A servo motor's front needs a carrier for its oil seal, which is 10 x 17 x 3 mm and sits with its front 1 mm behind the motor's outer face. Measured inward from that face, the flange offers a 28.4 mm recess 1 mm deep and then a 22 H7 bore, free until a retaining ring at 4.4 mm; the shaft passes through at 8 mm and grows to 10 mm at 1.3 mm. The flange's outside is a 30 h7 register that must not swell, gearbox oil wets the face, customers must be able to pull the carrier out to change the seal although its face stays plain, and 100,000 are needed a year.

The register round this part has only 21 µm of tolerance, so a press fit that stretches the flange is out. The skirt is turned to 21.96 mm, a slip fit in the 22 mm bore, and retaining compound holds and seals it.

A 28.3 mm rim, 1 mm thick, fills the recess and stops the cover flush. The skirt ends at 4 mm, 0.4 mm short of the retaining ring. Its 17 mm seat and its outside are turned in one chucking, which keeps the seal true to the bearing's bore.

For removal, the 11.4 mm centre hole has a hidden recess behind it, 15 mm across and 0.3 mm deep. A collet puller hooks in there once the cover is warmed. The material is 6061-T6, anodised black. Small chamfers lead in both the seal and the skirt.

The model, in build123d:

```python
"""Seal cover. Origin: the middle of the outer face, which lies flush in the pilot."""

from build123d import *

LEAD_IN = 0.3
FRONT_BEARING = (10, 22, 6, 13.8)  # 6900: bore, outside, width, over the inner ring
SEAL_D = 17
SEAL_W = 3
SEAL_COVER_D = 28.3
SEAL_COVER_T = 1
SEAL_COVER_BORE = 11.4
PULLER_D, PULLER_DEPTH = 15, 0.3  # a collet puller hooks in behind the bore when the seal is changed
BOND = 0.04
SEAL_SKIRT_D = FRONT_BEARING[1] - BOND


def outline(corners):
    """A polygon; a corner with a third number is rounded by it."""
    with BuildSketch() as sketch:
        Polygon(*(corner[:2] for corner in corners), align=None)
        for x, y, *radius in corners:
            if radius:
                fillet(sketch.vertices().sort_by_distance((x, y))[0], radius[0])
    return sketch.sketch


def half_section(*corners):
    """A sketch of (radius, z) corners, to be revolved about z; a third number rounds the corner."""
    with BuildSketch(Plane.XZ) as sketch:
        add(outline(corners))
    return sketch.sketch


skirt, end = SEAL_SKIRT_D / 2, SEAL_COVER_T + SEAL_W
with BuildPart() as part:
    revolve(half_section((SEAL_COVER_BORE / 2 + LEAD_IN, 0), (SEAL_COVER_D / 2, 0), (SEAL_COVER_D / 2, SEAL_COVER_T), (skirt, SEAL_COVER_T), (skirt, end - LEAD_IN),
                         (skirt - LEAD_IN, end), (SEAL_D / 2 + LEAD_IN, end), (SEAL_D / 2, end - LEAD_IN), (SEAL_D / 2, SEAL_COVER_T), (PULLER_D / 2, SEAL_COVER_T),
                         (PULLER_D / 2, SEAL_COVER_T - PULLER_DEPTH), (SEAL_COVER_BORE / 2, SEAL_COVER_T - PULLER_DEPTH), (SEAL_COVER_BORE / 2, LEAD_IN)))

result = part.part
```
